Fitters look through a small hatch on top of a robot's elbow at the cables that enter the hollow forearm shaft. Design its lid.

The elbow is a painted aluminium casting. Its machined seat is 84 × 64. From the seat's centre, the opening is 58 × 36 with 7 mm corners, and six M3 threads, 7 deep, lie at 0 and ±35 along the length and ±25 across. A 1 mm rubber gasket goes between.

The lid carries no load except the gasket's pressure, but coolant mist settles on it and IP54 applies. Equipment may be mounted above the elbow, on four M8 threads in two ribs, one beyond each end of the lid, whose tops are level with the lid's seat, so keep the lid low. We build 300 robots a year, with one lid each.

A flat sheet does this job: there is no load to justify ribs or a rim, and anything raised would get in the way of equipment above. Even so, it does not clear a flat plate bolted straight onto the two ribs: on its gasket, squeezed to 0.8 mm, the lid stands 2.3 mm above them, and M3 button heads, 1.65 mm high, reach 4.0 mm. Any lid on this seat stands above the ribs, so the designer of such equipment is asked to put it on 5 mm spacers at the four M8 threads, with screws 5 mm longer. A flat plate then clears the heads by 1.0 mm.

5052-H32 aluminium does not rust where the paint is scratched, and it forms no corroding pair with the casting in wet coolant. At 1.52 mm it is stiff enough to press a soft 1 mm gasket between screws 35 to 50 mm apart.

The outline is 82 × 62 with 3 mm corners, 1 mm inside the seat all round, so a small shift in the casting does not leave an edge hanging over. Six 3.4 mm holes pass the M3 screws. The lid is laser-cut, deburred and painted, with no bend or thread.

The part in CadQuery (millimetres):

```python
"""Hatch cover."""

import cadquery as cq

CLEAR = {3: 3.4, 4: 4.5, 5: 5.5, 6: 6.6, 8: 9.0, 10: 11.0, 12: 13.5}
LENGTH, WIDTH, SHEET = 82, 62, 1.52
HATCH_BOLTS = [(x, y) for x in (-35, 0, 35) for y in (-25, 25)]

thick = SHEET

result = (
    cq.Workplane("XY")
    .box(LENGTH, WIDTH, thick, centered=(True, True, False))
    .edges("|Z")
    .fillet(3)
    .cut(
        cq.Workplane("XY")
        .pushPoints(HATCH_BOLTS)
        .circle(CLEAR[3] / 2)
        .extrude(thick)
    )
)
```
